- Bears on a turning steel shaft in a lathe steady rest, without scoring it. Three work together, 120 degrees apart, on shafts from 5 to 65 mm.
- Datum: the shaft's axis, measured outward along the jaw.
- Guide: steel bore 15.875, from 39.5 to 98.5.
- Feed screw: 3/8-12 left-hand, 40 long in front of a 14 mm collar. Its tip is at 65.3 for 5 mm work and at 79.1 for 65 mm work.
- Key at 57 stops rotation: tongue 3.9 wide and 12 long, reaching in to 6.3 from the jaw's own axis. It is fitted before the jaw, which comes in from outside. A thumb screw behind it presses it onto the keyway's floor to lock the jaw; with the screw slack, it floats back 0.2.
- Load: 500 N along the jaw and 100 N sideways at the tip; rubbing at 60 m/min, oiled.
- 3,000 a year.

Brass is softer than the shaft, so the jaw takes the wear, and C360 turns and taps easily. The body is 15.825 mm, for 0.05 mm of play in the guide.

Thin work sets the length. At 75 mm, 38 mm stays in the guide while 37 mm stands out, and the screw is still 12 mm into its thread. The side load then makes about 11 MPa at the guide's mouth. For large work the screw goes in 28 mm; the hole is 50 mm deep and threaded for 44.

Three round ends would collide on a 5 mm shaft. The tip is therefore a 6 mm flat with 30 degree bevels, which leaves 1.3 mm between neighbours.

The keyway is 4 mm wide and runs the whole length, so the jaw slides in over the fitted key. It leaves only 1.5 mm of brass over the thread, the thinnest place in the part.

CAD program (OpenSCAD, mm):

```openscad
// Jaw. Z = 0 is its tip, not the shaft's axis; Z points outward, away from the shaft.

$fn = 96;

FEED_THREAD = 9.525;
GUIDE_D = 15.875;  // 5/8 in
JAW_PLAY = 0.05;   // pressing the guide into the rest takes up to 0.02 of the play
BREAK = 0.5;       // chamfer of turned edges
DRILL_POINT = 0.3; // its length, in diameters
JAW_FLAT = 6;
JAW_BEVEL = 30;
JAW_L = 75;
JAW_THREAD_L = 44;
JAW_CORE_D = 7.4;
JAW_HOLE_L = 50;
KEYWAY_W = 4;
KEYWAY_FLOOR = 6.3; // it runs out at the tip, so that the jaw slides in over the key
eps = 0.01;

// A piece turned about Z from its half section, given as [diameter, z].
module turned(outline) {
    rotate_extrude()
        polygon([for (p = outline) [p[0] / 2, p[1]]]);
}

module blank() {
    d = GUIDE_D - JAW_PLAY;
    turned([
        [0, 0], [d - 2 * BREAK, 0], [d, BREAK],
        [d, JAW_L - BREAK], [d - 2 * BREAK, JAW_L], [0, JAW_L]
    ]);
}

module bore() {
    floor_z = JAW_L - JAW_HOLE_L;
    turned([
        [0, JAW_L + eps], [FEED_THREAD, JAW_L + eps],
        [FEED_THREAD, JAW_L - JAW_THREAD_L], [JAW_CORE_D, JAW_L - JAW_THREAD_L],
        [JAW_CORE_D, floor_z], [0, floor_z - DRILL_POINT * JAW_CORE_D]
    ]);
}

// bevels, so that the three tips close on thin work
module bevels() {
    rotate([90, 0, 0])
        linear_extrude(2 * GUIDE_D, center = true)
            for (side = [0, 1])
                mirror([side, 0])
                    translate([JAW_FLAT / 2, 0])
                        rotate(-(-JAW_BEVEL))
                            translate([-eps, -GUIDE_D])
                                square([GUIDE_D + eps, GUIDE_D]);
}

module keyway() {
    translate([-KEYWAY_W / 2, KEYWAY_FLOOR, -eps])
        cube([KEYWAY_W, GUIDE_D, JAW_L + 2 * eps]);
}

difference() {
    blank();
    bore();
    bevels();
    keyway();
}
```
